A round lead, 5.5 mm thick, leaves a motor's plastic rear cover through its side wall. Seal it there against dust and water jets, and guard it from the hole's edge. The part should go in from outside by hand, without tools or glue.

Datum: the outer face of the wall and the hole's axis. The wall is 2.3 mm thick and the hole 8 mm across. Inside, the cover's floor lies 5.2 mm from the axis. Outside, the part may stand 12 mm off the wall, and the cover's back edge is 7.5 mm from the axis. A cable tie, drawn tight on the lead inside, keeps the lead from being pulled out: its head stands 3.6 mm off the lead and begins 4.55 mm behind the wall's outer face. It has no stop but the part, which must pass any pull on to the wall. It works at about 90 °C with some oil about. 20,000 a year.

A soft rubber part can seal on lead and hole at once. Nitrile takes the oil and, with a small margin, the 90 °C. It is moulded between two halves that part along the axis, round a core pin for the bore.

The neck is 8.3 mm across with a 5.2 mm bore, so its wall is 1.55 mm when free. Between an 8 mm hole and a 5.5 mm lead only 1.25 mm is left, which squeezes the wall by a fifth.

Behind the wall a bead of 10.1 mm holds the part in. It tapers to 7.7 mm at its tip, so it finds the hole and buttons through. Its 5.05 mm radius just clears the floor. Its tip ends 4.5 mm behind the wall's outer face, right at the tie's head, so a pull on the lead presses the bead against the wall. Lead and head together are 9.1 mm across, too much for the 8 mm hole, so the tie can't slip out even if the rubber gives.

Outside, a 10 x 10 mm block with rounded edges stands 9 mm off the wall. It stops the part from being pushed through and supports the lead where it bends.

CAD program (CadQuery, mm):

```python
"""Encoder grommet. z stands off the cover's flat."""

import cadquery as cq

COVER_WALL = 2.3
GROMMET_BLOCK = (9, 10, 10)
GROMMET_NECK = 8.3
GROMMET_BORE = 5.2


def section(*points):
    """An outline of (radius, z), to revolve about z."""
    return cq.Workplane("XZ").polyline(points).close()


out, wide, high = GROMMET_BLOCK
neck = GROMMET_NECK / 2
grommet = (
    cq.Workplane("XY")
    .rect(wide, high)
    .extrude(out)
    .edges("|Z")
    .fillet(1.5)
    .faces(">Z")
    .edges()
    .fillet(0.6)
)
grommet = grommet.union(
    section(
        (0, 0),
        (neck, 0),
        (neck, -COVER_WALL),
        (neck + 0.9, -COVER_WALL),
        (neck + 0.9, -COVER_WALL - 0.8),
        (neck - 0.3, -COVER_WALL - 2.2),
        (0, -COVER_WALL - 2.2),
    ).revolve(360, (0, 0), (0, 1))
)
grommet = grommet.cut(cq.Workplane("XY").circle(GROMMET_BORE / 2).extrude(2 * out, both=True))

result = grommet
```
